- Front ring of an underwater push button. It keeps the plunger in, guides the finger and is the part one turns to lock the button into its panel.
- Datum: button axis, z = 0 at the pool wall's face, z toward the finger; mm.
- Body: an ABS tube, 31.2 across at z = −23 and 31.0 at its front end, z = −14. This part stays on it for good.
- Plunger: 26.8 across below z = −14, pressed up against this part by 5 N. Its tip is 18.9 across and reaches z = −9, then travels 10 inward.
- Panel: recess of 45.6 bore with its floor at z = −26.4. A 37 × 4 rubber ring lies on the floor and must be squeezed to spring the quarter-turn lock.
- Chlorinated water, bare fingers.
- Two per unit, 4,000 a year.

The ring must join an ABS tube permanently, so it is moulded in ABS too and fixed with solvent cement. Its bore follows the tube's taper with about 0.06 of play, over a lap of 9.

An inner lip reaches in to radius 9.7. That leaves the plunger's tip about 0.25 all round and gives its shoulder a stop at z = −14. A shallow step round the hole and a rounded outer edge lead the finger to the tip, which stands 0.5 proud.

The outside is 43.4 across, 1.1 clear of the panel's recess all round. The back ends at z = −23, so the rubber ring has 3.4 of height and is squeezed by 15 %.

Between bore and outside the ring would be 6 thick and would sink in moulding. A groove 4 deep in the back splits it into two walls. The outer one, 2.5 wide, bears on the rubber.

The model, in OpenSCAD:

```openscad
// Button bezel.

$fn = 96;

BUTTON_TOP = -9;
BEZEL_BACK = -23;

top = BUTTON_TOP - 0.5;
back = BEZEL_BACK;
seat = BUTTON_TOP - 5;

function point(corner) = [corner[0], corner[1]];
function unit(v) = v / norm(v);

// The arc of the given radius that rounds corner p between its neighbours a and b.
function rounded(a, p, b, radius) =
    let (
        u = unit(a - p),
        v = unit(b - p),
        half = acos(u * v) / 2,
        centre = p + unit(u + v) * radius / sin(half),
        start = p + u * radius / tan(half) - centre,
        from = atan2(start[1], start[0]),
        turn = 180 - 2 * half,
        sweep = u[0] * v[1] - u[1] * v[0] > 0 ? -turn : turn,
        steps = ceil($fn * turn / 360)
    )
    [for (i = [0 : steps])
        let (angle = from + sweep * i / steps)
        centre + radius * [cos(angle), sin(angle)]];

// A solid about Z from the corners [r, z] of its section; a third number rounds that corner.
module turned(corners) {
    n = len(corners);
    section = [
        for (i = [0 : n - 1])
            let (corner = corners[i], p = point(corner))
            each len(corner) == 3
                ? rounded(point(corners[(i + n - 1) % n]), p,
                          point(corners[(i + 1) % n]), corner[2])
                : [p]
    ];
    rotate_extrude()
        polygon(section);
}

module bezel() {
    turned([
        [9.7, seat],
        [9.8, top - 1],
        [12.4, top - 1],
        [12.6, top],
        [16, top, 1],
        [20.5, back + 7, 12],
        [21.65, back + 1.5],
        [21.7, back],
        [19.2, back],
        [18.9, back + 4],
        [17.7, back + 4],
        [17.5, back],
        [15.65, back],
        [15.55, seat],
    ]);
}

bezel();
```
